- Closes the motor end of a spindle's bearing housing, to keep dust and stray coolant from the bearing without rubbing.
- Datum: the housing's end face on the spindle's axis, z into the housing.
- The housing's bore is 95.02 mm. The rear bearing's outer ring starts at z = 16 mm and must stay free to slide 1 mm outward as the spindle warms.
- A 70 mm sleeve turns with the spindle from z = 4 to 16.
- A lock nut, 85 mm in diameter, turns from z = 3 outward; its 73 mm face rests on the sleeve at z = 4.
- Outside the housing, the motor's lantern leaves a bore of 110 mm.
- Speed: up to 3,500 rpm. No load beyond that of fitting.
- Cabinet air, 20 to 25 °C.
- Six spindles in each of 40 machines: 240 a year.

At 3,500 rpm a rubbing lip would heat and wear, so this cover seals by a narrow gap. It is a ring turned from C45 and blackened.

- **Gap:** the bore is 70.3 mm round the 70 mm sleeve, which leaves 0.15 mm all round over a length of 10 mm.
- **Centring:** so small a gap needs a true position. The cover therefore sits in the same bore as the bearing, with 95.08 mm pressed into 95.02 mm. The press fit also holds it, so no screws are needed in the narrow space. A 1 mm chamfer leads it in.
- **Depth:** a 104 mm flange, 3 mm thick, stops on the housing's end and stays inside the lantern's 110 mm bore. The inner face then ends 1.5 mm before the bearing, whose outer ring can still slide.
- **Recess:** 88 mm wide and 7.5 mm deep. The 85 mm lock nut turns in it with 1.5 mm to spare all round.

The part in CadQuery (millimetres):

```python
"""Bearing cover."""

import cadquery as cq

LEAD_IN = 1
BEARING_OD = 95
SPACER_D, SEAL_SLEEVE_L, COVER_GAP = 70, 12, 0.15  # the rear cover makes a gap seal on the sleeve
TAIL_BORE = BEARING_OD + 0.02
PILOT_L = 4

bore, seat, web, top = SPACER_D / 2 + COVER_GAP, TAIL_BORE / 2 + 0.03, PILOT_L + 0.5, PILOT_L + SEAL_SLEEVE_L - 1.5

# pressed into the housing up to its flange; the lock nut runs in its recess
cover = (
    cq.Workplane("XZ")
    .polyline([
        (44, -3), (52, -3), (52, 0), (seat, 0), (seat, top - LEAD_IN),
        (seat - LEAD_IN, top), (bore, top), (bore, web), (44, web),
    ])
    .close()
    .revolve(360, (0, 0, 0), (0, 1, 0))
)

result = cover
```
